Please design the disc that carries six swinging blades under a robotic mower. It turns at 2,800 rpm. Datum: the shaft axis, and z = 0 at the underside of the blades, z up, mm.

A steel hub drives it: a flange 42 across with its lower face at z = 5, and a boss 15 across that goes down to −6. Four M4 threads in the flange lie at radius 16. The shaft's screw and washer end at −9.8.

Each blade is 35 x 18 x 0.6, with its hole 26 from the tip; the tips must run at radius 110. The blade screws are M4 with a shoulder 1.2 high, and owners change them each season.

A fixed guard passes above, at z = 14 near radius 95. At the lowest setting z = 0 is 20 above the ground. Motor torque peaks at 0.5 N m. Wet grass, stones. 30,000 a year.

The blades' own pull is the steady load. One blade weighs 2.5 g with its centre at about 93 mm, and at 293 rad/s it pulls outward with 0.0025 x 0.093 x 293² = 20 N. Glass-filled nylon carries that easily. It weighs little, so the disc stops quickly, and moulding gives ribs and bosses for nothing extra.

Stones hit far harder. Disc and blades together have about 0.0009 kg m²; if a stone catches a blade screw and stops them in 5 ms, it pushes at radius 84 with 0.0009 x 293 / (0.084 x 0.005) = 630 N. That acts about 3.25 mm below the plate and bends the boss, 10 across with a 5 mm hole, at 630 x 3.25 / 92 = 22 MPa, which the nylon bears. A stop in 1 ms would bring five times as much, about where damp glass-filled nylon breaks. The stop time is a guess, so moulded discs must first be run at full speed, behind a shield, against a fixed steel bar, and no blade, screw or boss may come off.

The disc is a 3 mm plate, 190 mm across, stiffened by twelve 4 mm ribs and a raised rim that ends 4 mm under the guard. Ribs and rim are on top, which keeps them out of the wet grass below.

Six bosses at radius 84 put the tips at 110. Their faces lie at z = 1.2, level with the screws' shoulders, so the blades swing free. They take metal M4 inserts, since the screws come out every season.

The plate is held under the hub's flange by four screws. A collar round the boss goes down to −10, so a broad, flat stone meets it before the shaft screw.

CAD program (build123d, mm):

```python
"""Cutting disc. Heights here are 60 mm greater than in the brief: the underside of the blades lies at z = CUT_Z."""

import math
from itertools import pairwise
from build123d import *

WALL = 3
DRAFT = math.tan(math.radians(1))
CUT_Z = 60
CUT_R = 110
BLADES = 6
BLADE_REACH = 26
BLADE_SHOULDER, DISC_R, DISC_Z, DISC_SCREW_R = 1.2, 95, 62, 16


def oblong(u0, u1, v0, v1, r=0):
    return [(u0, v0, r), (u1, v0, r), (u1, v1, r), (u0, v1, r)]


def border(points, inset=0, h=0):
    """The lines and arcs of an outline of (u, v, corner radius) at height h, moved inward by inset."""
    spots = [Vector(p[0], p[1], h) for p in points]
    inward = Vector(0, 0, math.copysign(1, sum(a.cross(b).Z for a, b in pairwise(spots + spots[:1]))))
    corners = []
    for k, spot in enumerate(spots):
        a, b = (spot - spots[k - 1]).normalized(), (spots[(k + 1) % len(spots)] - spot).normalized()
        spot += inward.cross(a + b) * (inset / (1 + a.dot(b)))
        r = points[k][2] if len(points[k]) > 2 else 0
        r = r and max(r - math.copysign(1, a.cross(b).dot(inward)) * inset, 0.3)
        reach = r * math.tan(math.radians(a.get_angle(b)) / 2)
        corners.append((spot - a * reach, a, spot + b * reach, r))
    edges = []
    for (start, way, end, r), (following, onward, *_) in pairwise(corners + corners[:1]):
        assert (following - end).dot(onward) > 0, f"no room for the radii near {end}"
        if r:
            edges.append(Edge.make_tangent_arc(start, way, end))
        edges.append(Edge.make_line(end, following))
    return edges


def outline(points, inset=0, h=0):
    return Face(Wire(border(points, inset, h)))


def stack(points, *levels, plane=Plane.XY):
    """A drafted or bevelled body: one outline at several levels (height, inset)."""
    rims = [border(points, inset, h) for h, inset in levels]
    faces = [Face(Wire(rims[0])), Face(Wire(rims[-1]))]
    for low, high in pairwise(rims):
        for a, b in zip(low, high):
            if a.geom_type == GeomType.LINE:
                faces.append(Face(Wire.make_polygon([a @ 0, a @ 1, b @ 1, b @ 0])))
            elif math.dist(tuple(a.arc_center)[:2], tuple(b.arc_center)[:2]) < 1e-6:
                up = (a @ 0 - a.arc_center).cross(a % 0)
                faces.append(Face.revolve(Edge.make_line(a @ 0, b @ 0), math.degrees(a.length / a.radius), Axis(a.arc_center, up)))
            else:
                faces.append(Face.make_surface_from_curves(a, b))
    return plane * Solid(Shell(faces))


def drafted(points, h0, h1, inset=0, plane=Plane.XY, draft=DRAFT):
    """The outline at h0, narrowing toward h1."""
    return stack(points, (h0, inset), (h1, inset + abs(h1 - h0) * draft), plane=plane)


def turned(profile, at=(0, 0), plane=Plane.XY):
    """A body of revolution from its half section (radius, height, corner radius)."""
    return plane * Pos(*at[:2]) * Solid.revolve(Plane.XZ * outline(profile), 360, Axis.Z)


def peg(d, h0, h1, at=(0, 0), plane=Plane.XY, draft=DRAFT):
    """A boss or a cored hole: d across at h0, narrowing toward h1; a negative draft widens it."""
    return turned([(0, h0), (d / 2, h0), (d / 2 - abs(h1 - h0) * draft, h1), (0, h1)], at, plane)


def rod(d, h0, h1, at=(0, 0), plane=Plane.XY):
    return peg(d, h0, h1, at, plane, 0)


def around(count, shape, start=0):
    return [Rot(0, 0, start + k * 360 / count) * shape for k in range(count)]


top, seat = DISC_Z + WALL, CUT_Z + BLADE_SHOULDER
with BuildPart() as disc:
    with BuildSketch(Plane.XZ):
        add(outline([(7.6, DISC_Z), (21.8, DISC_Z), (22.1, CUT_Z - 10), (24, CUT_Z - 10), (24.6, DISC_Z, 1), (DISC_R - 0.3, DISC_Z, 2), (DISC_R, top + 5), (DISC_R - 2.2, top + 5), (DISC_R - 2.8, top, 1), (7.6, top)]))
    revolve(axis=Axis.Z)
    add(around(BLADES, turned([(0, seat), (5, seat), (5.1, DISC_Z), (5, top + 5.5), (0, top + 5.5)], (CUT_R - BLADE_REACH, 0))))
    add(around(2 * BLADES, drafted(oblong(23, DISC_R - 2, -1, 1), top - 1, top + 4, draft=DRAFT), 15))
    add(around(BLADES, rod(5, seat, top + 3.5, (CUT_R - BLADE_REACH, 0))) + around(4, rod(4.5, DISC_Z - 1, top + 1, (DISC_SCREW_R, 0)), 45), mode=Mode.SUBTRACT)

result = disc.part
```
